Needed: 500 pinions a year that carry a servo motor's torque, 11.7 N m at peak and up to 3,410 rpm, down to the first gear of a robot's base axis. With the lower side of its 40 x 68 x 15 mm ball bearing as datum, the driven gear (module 2, 70 teeth, 100 mm centre distance) lies from 24 to 36 mm below. The motor's flange is 81 mm above with a 6 mm pilot, and its Ø22 x 55 mm shaft with a 6 mm key points down; a locking screw must be reachable at 49 mm height. The pinion enters the bearing from below, its lower end runs in grease, and none may climb to the motor.

Centre distance and module fix 30 teeth. Peak torque puts 11.7 / 0.03 = 390 N on them, which is little; at 10.7 m/s pitch speed wear matters more. So I take 42CrMo4, turned, hobbed, hardened and ground. The teeth are 14 mm wide, 1 mm over the gear at each side.

A 46 mm collar stops against the bearing. Above the journal the stem drops to 39 mm, so it slips through the bearing before the press fit starts. It ends 74 mm up, 1 mm short of the pilot, and grips 48 mm of shaft.

Below that grip the bore opens to 30 mm. The keyway broach runs out there, and a sealing cap in its mouth keeps the grease down. An M6 set screw at 49 mm height presses on the key.

The model, in CadQuery:

```python
"""Motor pinion, with its lower end at z = 0 and the lower side of its bearing at z = 37."""

import math
import cadquery as cq

LEAD_IN = 0.6
PRESS = 0.016  # interference of a bearing ring or pin


def polar(r, angle, u=0, v=0):
    return u + r * math.cos(math.radians(angle)), v + r * math.sin(math.radians(angle))


J1_INPUT_FACE = 52
MOTOR_SHAFT, MOTOR_KEY = 22, 6
J1_SEAT = 108
J1_MODULE = 2
PINION_TEETH = 30
TURRET_SEAT = 194
PINION_BEARING = (40, 68, 15)
SET_SCREW_UP = 49  # height of the set screw over the lower side of the bearing

PINION_WIDTH = 14
CENTRE_PILOT = 2
BACKLASH = 0.06
CENTRE_GEAR_LOW = J1_SEAT + J1_INPUT_FACE - CENTRE_PILOT
PINION_LOW = CENTRE_GEAR_LOW - 1
PINION_SHOULDER, PINION_LENGTH, PINION_GRIP = TURRET_SEAT - PINION_LOW, 111, 48
KEYWAY_DEEP = 2.8
SET_HOLE, SET_HOLE_DEPTH = 6, 7


def tooth_gaps(teeth, width):
    """Between involute teeth of 20 degrees, the first of which lies on the x axis."""
    pitch, pressure = J1_MODULE * teeth / 2, math.radians(20)
    base, root, beyond = pitch * math.cos(pressure), pitch - 1.25 * J1_MODULE, pitch + 1.1 * J1_MODULE

    def half_gap(r):
        roll = math.acos(min(base / r, 1))
        return math.degrees((math.pi * J1_MODULE + 2 * BACKLASH) / (4 * pitch) - math.tan(pressure) + pressure + math.tan(roll) - roll)

    radii = [root + (beyond - root) * k / 4 for k in range(5)]
    rising, falling = ([polar(r, 180 / teeth + way * half_gap(r)) for r in radii[::-way]] for way in (-1, 1))
    gap = (
        cq.Workplane("XY")
        .spline(rising)
        .lineTo(*falling[0])
        .spline(falling[1:], includeCurrent=True)
        .close()
        .extrude(width)
    )
    return cq.Workplane("XY").polarArray(0, 0, 360, teeth).eachpoint(gap.val())


PINION_TIP = J1_MODULE * (PINION_TEETH + 2) / 2
JOURNAL = (PINION_BEARING[0] + PRESS) / 2
SHAFT_BORE = MOTOR_SHAFT / 2
JOURNAL_LENGTH, PINION_RELIEF = 16, 15  # the relief lets the broach run out

outside = [
    (PINION_TIP, 0),
    (PINION_TIP, PINION_WIDTH),
    (JOURNAL + 3, PINION_WIDTH),
    (JOURNAL + 3, PINION_SHOULDER),
    (JOURNAL, PINION_SHOULDER),
    (JOURNAL, PINION_SHOULDER + JOURNAL_LENGTH),
    (JOURNAL - 0.5, PINION_SHOULDER + JOURNAL_LENGTH + 2),
    (JOURNAL - 0.5, PINION_LENGTH - 0.5),
    (JOURNAL - 1, PINION_LENGTH),
]
bore = [
    (PINION_RELIEF, 0),
    (PINION_RELIEF, PINION_LENGTH - PINION_GRIP),
    (SHAFT_BORE, PINION_LENGTH - PINION_GRIP),
    (SHAFT_BORE, PINION_LENGTH - LEAD_IN),
    (SHAFT_BORE + LEAD_IN, PINION_LENGTH),
]

blank = cq.Workplane("XZ").polyline(outside + bore[::-1]).close().revolve(360, (0, 0), (0, 1))
set_screw = (
    cq.Workplane("YZ", origin=(JOURNAL - 0.5, 0, PINION_SHOULDER + SET_SCREW_UP))
    .circle(SET_HOLE / 2)
    .extrude(-SET_HOLE_DEPTH)
)
keyway = cq.Workplane("XY").box(SHAFT_BORE + KEYWAY_DEEP, MOTOR_KEY, PINION_LENGTH, centered=(False, True, False))

result = blank.cut(set_screw).cut(tooth_gaps(PINION_TEETH, PINION_WIDTH)).cut(keyway)
```
